- Purpose: one of two beams that hold up the landing pad of a drone station, above its electrics bay.
- Datum: middle of the beam, x along it.
- It is welded on top of two 25 mm square steel posts, centred at x = ±270.
- Two pad pillars, 20 mm across and tapped M5 from below, stand on its top at x = 150 and x = -235. On one of the two beams, an M5 earth screw goes through the top at x = 205.
- A 3 mm electrics plate hangs on its outer side by two M4 screws at mid-height: at x = ±220 on one beam, at x = -220 and 100 on the other. The plate must come off for service.
- Load: 150 N down at each pillar, from a hard landing at 3 g.
- Rain may reach it while the station is open.
- Quantity: 80 a year.

Light loads, welded ends and screws on two faces suit a plain square tube. I take S235, 25 x 2 mm, to match the posts, sawn square at 565 mm so that it ends flush with their outer faces.

The worst bending is under the pillar at x = 150: 15 N m with both pillars loaded. On the section left by the holes that is about 18 MPa, at the bottom edge, so strength doesn't decide the size.

The pillar screws do decide a detail. A bolt through both walls would squeeze the tube and work loose. Instead the top wall has 5.5 mm holes and the bottom wall has 10 mm holes opposite them. The 8.5 mm screw head passes through the bottom and clamps the top wall alone. The earth screw has a pair of holes of the same sizes.

The electrics plate needs removable M4 screws, and 2 mm of steel is too thin to tap for them. The outer side therefore has three 6 mm holes for rivet nuts, so that one piece serves both plates. The rail is powder coated with the frame. Powder insulates, so on the beam that takes the earth screw a spot 15 mm across is masked round the top hole at x = 205: the earth lug needs bare steel there. Once the screw is tight, the spot is greased against rust.

The part in CadQuery (millimetres):

```python
"""Pad rail. Its screws clamp the top wall alone; their heads pass through the bottom one."""

import cadquery as cq

INNER_TUBE, TUBE_WALL, TUBE_R = 25, 2, 3
RIVET_NUT, ACCESS_HOLE = {4: (6, 10), 10: (13, 21)}, 10  # by thread: hole and length
BAY_X = 270
PLATE_SCREW_X = (-220, 100, 220)
PILLAR_X = (150, -235)
FRAME_EARTH_X = 205
CLEAR = {3: 3.4, 4: 4.5, 5: 5.5, 6: 6.6, 8: 9, 10: 11}


def square_tube(size, length):
    bore = size - 2 * TUBE_WALL
    inside = cq.Workplane("XY").box(length, bore, bore).edges("|X").fillet(TUBE_R - TUBE_WALL)
    return cq.Workplane("XY").box(length, size, size).edges("|X").fillet(TUBE_R).cut(inside)


def holes(plane, offset, xs, d):
    return (
        cq.Workplane(plane)
        .workplane(offset=offset)
        .pushPoints([(x, 0) for x in xs])
        .circle(d / 2)
        .extrude(TUBE_WALL)
    )


SCREW_X = (*PILLAR_X, FRAME_EARTH_X)

result = (
    square_tube(INNER_TUBE, 2 * BAY_X + INNER_TUBE)
    .cut(holes("XY", INNER_TUBE / 2 - TUBE_WALL, SCREW_X, CLEAR[5]))
    .cut(holes("XY", -INNER_TUBE / 2, SCREW_X, ACCESS_HOLE))
    .cut(holes("XZ", INNER_TUBE / 2 - TUBE_WALL, PLATE_SCREW_X, RIVET_NUT[4][0]))
)
```
